Behind each eye lens of a robot's head we need a part that spreads the light of a small lamp board over the whole lens and keeps the lens in its seat. Two a robot, 20,000 a year.

Datum: the centre of the ball-shaped head, which looks along −y. The lens shows as an oval of about 35 × 44 mm, turned 22° outward; a flange all round, behind the face, makes its back about 40 × 49 mm. Its back is part of a sphere of radius 85 about the datum, and it is loose until your part holds it forward.

The face has two bosses with 1.8 mm holes, ending at (32, −63, ±30.5). The lamp board, 20 × 69 × 1.6 mm, goes on from behind with holes in line with them and lamps in its middle. The front shell leaves an oval opening of 51 × 60, with a slot 11 wide and 72 long.

A finger may press the lens with 30 N.

White ABS reflects well without a coating, so the moulded cup is the reflector itself.

- The cup is an oval tube, 36.5 × 48 mm outside at its back. Its front edge is cut to the 85 mm sphere, so it meets the lens's back all round and traps it.
- The tube points straight ahead, not along the eye. It is simply longer on the inner side, and the mould needs no slide.
- Its inside widens toward the lens by 0.35 mm a side in 25 mm, or 0.8°, which serves as draft.
- The 2 mm floor has a window of 17 × 33 mm for the lamps.
- A flange, 7 wide and 68 long, lies between bosses and board. One pair of screws holds board, cup and lens.

At 30 N each screw takes 15 N, 6.5 mm from the cup: 21 MPa in the flange, with the board behind it to help.

It is the same above and below, so one part fits both eyes.

The part in CadQuery (millimetres):

```python
"""Eye cup."""

import math
import cadquery as cq

SMALL_CLEAR = 2.5
EYE_ANGLE = 22
EYE = (17.6, 22)
LENS_R = 86.5
LENS_THICK = 1.5
EYE_X, CUP_Y = 32, -63
LED_SPAN = 61


def cup_oval(grow, back, front, lean):
    wide = (EYE[0] + 1) * math.cos(math.radians(EYE_ANGLE))
    tall = EYE[1] + 1
    return (
        cq.Workplane("XZ", origin=(EYE_X, back, 0))
        .ellipse(wide + grow, tall + grow)
        .workplane(offset=back - front)
        .ellipse(wide + grow + lean, tall + grow + lean)
        .loft()
    )


base = cq.Workplane("XZ", origin=(EYE_X, CUP_Y + 2, 0))

window = base.rect(17, 33).extrude(2).edges("|Y").fillet(5)
screw_holes = (
    base.pushPoints([(0, -LED_SPAN / 2), (0, LED_SPAN / 2)])
    .circle(SMALL_CLEAR / 2)
    .extrude(2)
)

cup = (
    base.slot2D(LED_SPAN + 7, 7, 90)
    .extrude(2)
    .union(
        cup_oval(1, CUP_Y + 2, CUP_Y - 24, -0.35)
        .intersect(cq.Workplane("XY").sphere(LENS_R - LENS_THICK))
    )
    .cut(cup_oval(-1, CUP_Y, CUP_Y - 25, 0.35))
    .cut(window)
    .cut(screw_holes)
)

result = cup
```
